A wheel of filters must stop at exact stations. A spring plunger pushes a ball into seats under the wheel; this part holds the plunger.

Datum: mounting plate, plunger axis.

- Underside of the wheel: 146 mm above the plate.
- Plunger: M16 thread, 24 mm long, 10 mm ball. Its front face must stand 3.8 mm below the wheel. It is turned by a hexagon socket in its rear end.
- Plate: three tapped M6 holes on radius 20 mm, 120° apart, reached from above. There is no opening under the post.
- Force from the ball: up to 86 N down and about 45 N sideways as it leaves a seat.
- Sideways give at the ball should stay below 0.05 mm, since it moves the filter.
- Only one is needed.

The height is mostly given, so the question is sideways stiffness. I turn the post from 6061-T6 bar, with a 26 mm column on a 56 mm foot.

45 N at 142 mm bends a 26 mm column with a 14 mm bore by about 0.03 mm, inside the limit. The stress at the foot is about 4 MPa.

The plunger's socket faces down, so the 14 mm bore runs right through and lets a key in from below. The same bore is the tapping size for M16. The thread goes 32 mm deep, which leaves the 24 mm plunger room to be set in height. This is done on the bench, because the plate closes the bore afterwards. The post is 141.2 mm high, so the plunger stands 1 mm out of it.

The foot is 10 mm thick. Its M6 heads sit on radius 20 mm and clear the column by 2 mm.

The model, in build123d:

```python
"""Aux detent post."""

import math
from build123d import *

CLEAR = {2.5: 2.9, 3: 3.4, 4: 4.5, 5: 5.5, 6: 6.6, 8: 9, 10: 11, 12: 13.5, 16: 17.5, 20: 22}
LOW = (Align.CENTER, Align.CENTER, Align.MIN)
CUT = Mode.SUBTRACT


def polar(r, angle, at=(0, 0)):
    return (at[0] + r * math.cos(math.radians(angle)), at[1] + r * math.sin(math.radians(angle)))


def circle(r, count, start=0, at=(0, 0)):
    return [polar(r, start + 360 * k / count, at) for k in range(count)]


def rod(spots, d, z0, z1, plane=Plane.XY, mode=Mode.ADD):
    with Locations(*[plane.location * Pos(x, y, z0) for x, y in spots]):
        Cylinder(d / 2, z1 - z0, align=LOW, mode=mode)


def bore(spots, d, z0, z1, plane=Plane.XY):
    rod(spots, d, z0, z1, plane, CUT)


def outline(points, plane=Plane.XY):
    """A closed sketch; a third number rounds that corner."""
    with BuildSketch(plane) as sketch:
        flat = [p[:2] for p in points]
        turn = sum(a[0] * b[1] - a[1] * b[0] for a, b in zip(flat, flat[1:] + flat[:1]))
        Polygon(*(flat if turn > 0 else flat[::-1]), align=None)
        for x, y, radius in (p for p in points if len(p) == 3):
            fillet(sketch.vertices().sort_by_distance((x, y, 0))[0], radius)
    return sketch.sketch


def section(points):
    """Half the section of a round piece, as (radius, z); a third number chamfers that corner."""
    corners = []
    for before, p, after in zip(points[-1:] + points[:-1], points, points[1:] + points[:1]):
        here = Vector(*p[:2])
        corners += [tuple(here + (Vector(*q[:2]) - here).normalized() * p[2])[:2] for q in (before, after)] if len(p) == 3 else [p]
    return outline(corners, Plane.XZ)


TURRETS = {"aux": (180, 146), "grism": (180, 49), "filter 1": (60, 120), "filter 2": (300, 172)}  # azimuth of the hub, height of the wheel over the plate
DETENT_SCREWS = circle(20, 3, 60)
DETENT_GAP = 3.8
STAND_FOOT = 10
turret = "aux"

height = TURRETS[turret][1] - DETENT_GAP - 1
with BuildPart() as piece:
    revolve(section([(7, 0), (28, 0, 0.5), (28, STAND_FOOT, 0.5), (13, STAND_FOOT), (13, height, 0.5), (8, height), (8, height - 32), (7, height - 32)]), Axis.Z)
    bore(DETENT_SCREWS, CLEAR[6], 0, STAND_FOOT)

result = piece.part
```
